This is the base plate of a small indoor robot car; nearly everything mounts on it. Positions are in mm from its centre, x to the left, y to the rear.

- Wheels: 43 across, 19 wide, middles at x ±42, axle at y −19.5 and 5 above the plate's top.
- Motor clamps: M2 screws at x ±24, y −28.75 and −10.25.
- M3 screws: pillars at (±35, −45) and (±47, 27); battery holder at (0, 18.5) and (0, 36.5); line sensor below at (±10, −25.5).
- Ball casters below: 1.7 mm screws at (±8, ±51.5).
- Line sensor's solder joints and clips: 28 × 6 areas at y −38 and −18. Its five-wire lead and plug rise near y 5.
- An upright 1.6 mm panel stands on a 9 mm tab at y −47.4.
- Load: 42 N on the front pillars, 58 N on the rear; wheels and rear caster carry it.
- Outline within a 135 mm circle; 10,000 a year.

The plate has many holes, no height and a modest load, so it is drilled and routed from 1.6 mm glass-epoxy laminate. A 120 mm disc holds every screw and has no corners to catch.

Two bays cut it to a 60 mm waist, 2.5 mm clear of the tyres' inner faces. They run from y −42 to 4, and their outer tips are rounded to 2 mm. Two 31 × 7 mm slots clear the sensor's joints, so its board lies flat against the plate. A 31 × 15 mm window passes the lead and its plug.

The slot at the axle leaves 29 mm of width. There the front pillars bend the plate with 42 × 25.5 = 1,070 N mm, or about 87 MPa, which the laminate bears well.

The tab's slot is 2.0 mm wide with round ends beyond the tab's corners. Screws pass in clearance holes of 3.2, 2.2 and 2.0 mm.

The part in CadQuery (millimetres):

```python
"""Lower deck."""

import cadquery as cq

AXLE_Y = -19.5
LAMINATE = 1.6
DECK_D = 120
M3_CLEAR = 3.2
M2_CLEAR = 2.2
SIDES = (1, -1)  # left, right
LONG_PILLARS = [(s * x, y) for x, y in ((35, -45), (47, 27)) for s in SIDES]
WAIST, BAY_FRONT, BAY_REAR, BAY_R, TIP_R = 60, -42, 4, 4, 2
LOWER_WINDOWS = [(-38, 31, 7), (-18, 31, 7), (5.5, 31, 15)]
WINDOW_R = 2
CLAMP_X = 24
CLAMP_HOLES = 18.5
CLAMP_SCREWS = [(s * CLAMP_X, AXLE_Y + e * CLAMP_HOLES / 2) for s in SIDES for e in (-1, 1)]
CASTER_Y, CASTER_HOLES = 51.5, 16  # one at the nose, and its twin at the tail
CASTER_SCREW_CLEAR = 2
CASTER_SCREWS = [(s * CASTER_HOLES / 2, e * CASTER_Y) for e in (-1, 1) for s in SIDES]
HOLDER_Y = 27.5
HOLDER_HOLES = 18
HOLDER_SCREWS = [(0, HOLDER_Y + e * HOLDER_HOLES / 2) for e in (-1, 1)]
CARRIER_Y = -47.4
TAB_W = 10
TAB_PLAY = 0.2
ROUTER_R = 0.5
LINE_Y = -22.5
LINE_HOLES = [(s * 10, -3) for s in SIDES]
LINE_SCREWS = [(x, LINE_Y + y) for x, y in LINE_HOLES]


def tab_slot():
    """The slot for a tab of the ultrasonic carrier; its round ends stand clear of the tab's corners."""
    width = LAMINATE + 2 * TAB_PLAY
    length = TAB_W - 2 * ROUTER_R + 0.4 + width
    return cq.Workplane("XY").center(0, CARRIER_Y).slot2D(length, width).extrude(LAMINATE)


bays = (
    cq.Workplane("XY")
    .pushPoints([(s * (WAIST + DECK_D) / 2, (BAY_FRONT + BAY_REAR) / 2) for s in SIDES])
    .rect(DECK_D, BAY_REAR - BAY_FRONT)
    .extrude(LAMINATE)
    .edges("|Z")
    .fillet(BAY_R)
)

deck = (
    cq.Workplane("XY")
    .circle(DECK_D / 2)
    .extrude(LAMINATE)
    .cut(bays)
    .edges("|Z")
    .filter(lambda e: abs(e.Center().x) > WAIST / 2 + BAY_R + 1)
    .fillet(TIP_R)
)

for y, width, depth in LOWER_WINDOWS:
    window = (
        cq.Workplane("XY")
        .center(0, y)
        .rect(width, depth)
        .extrude(LAMINATE)
        .edges("|Z")
        .fillet(WINDOW_R)
    )
    deck = deck.cut(window)

deck = deck.cut(tab_slot())

deck = (
    deck.faces(">Z")
    .workplane(origin=(0, 0, 0))
    .pushPoints(LONG_PILLARS + LINE_SCREWS + HOLDER_SCREWS)
    .hole(M3_CLEAR)
    .pushPoints(CLAMP_SCREWS)
    .hole(M2_CLEAR)
    .pushPoints(CASTER_SCREWS)
    .hole(CASTER_SCREW_CLEAR)
)

result = deck
```
